When a 10 kg underwater vehicle is laid upside down on concrete, four small feet should touch first and keep its guard frame off the ground. Each sits on a straight length of flat oval tube, 18 by 8 mm with 3.5 mm corners, whose broad face leans 25° from level; as little as 34 mm of tube is free between a bend and the next fitting. The foot must point straight up and reach more than 12 mm above the tube's centre, past the neighbouring fittings. It slides on from the tube's end and may have to bear all 98 N alone, in sea water. The yearly need is 800.

A closed band needs no screw and no hole in the tube: it slides on and is bonded. Its opening is 18.2 by 8.2 mm, 0.1 mm clear all round for adhesive, with a wall of about 1.4 mm and a length of 12 mm, which fits the 34 mm available.

The peg is 9 mm thick and leans 25° from square to the band's broad face, so it stands upright on the leaning tube. It ends 16 mm above the tube's centre, 4 mm beyond what is asked. With the full 98 N on one peg, its 64 mm² section sees 1.5 MPa. A 1.5 mm radius takes the sharp edge off the end.

PA12 is tough and doesn't corrode. Printed from powder, the slanting peg and the closed band come out in one piece without a mould.

CAD program (CadQuery, mm):

```python
"""Stud. A bumper on a band that slides over the flat oval tube, along z.
The origin is the tube's centre; up, when fitted, is 25 degrees from +Y toward -X."""

import math
import cadquery as cq

LEAN = 25
HOOP = (18, 8, 3.5)
STUD_D = 9
STUD_H = 16


def pad(width, length, corner, z0, z1):
    """A block of that size from z0 to z1; its corners are rounded."""
    return (
        cq.Workplane("XY", origin=(0, 0, z0))
        .rect(width, length)
        .extrude(z1 - z0)
        .edges("|Z")
        .fillet(corner)
    )


def radial(angle, z, r):
    """On a cylinder about z, looking outward."""
    x, y = math.cos(math.radians(angle)), math.sin(math.radians(angle))
    return cq.Plane(origin=(r * x, r * y, z), xDir=(0, 0, 1), normal=(x, y, 0))


bumper = (
    cq.Workplane(radial(90 + LEAN, 0, 0))
    .circle(STUD_D / 2)
    .extrude(STUD_H)
    .edges(">Y")
    .fillet(1.5)
)

stud = (
    pad(HOOP[0] + 3, HOOP[1] + 3, HOOP[2] + 1.5, -6, 6)
    .union(bumper)
    .cut(pad(HOOP[0] + 0.2, HOOP[1] + 0.2, HOOP[2], -6, 6))
)

result = stud
```
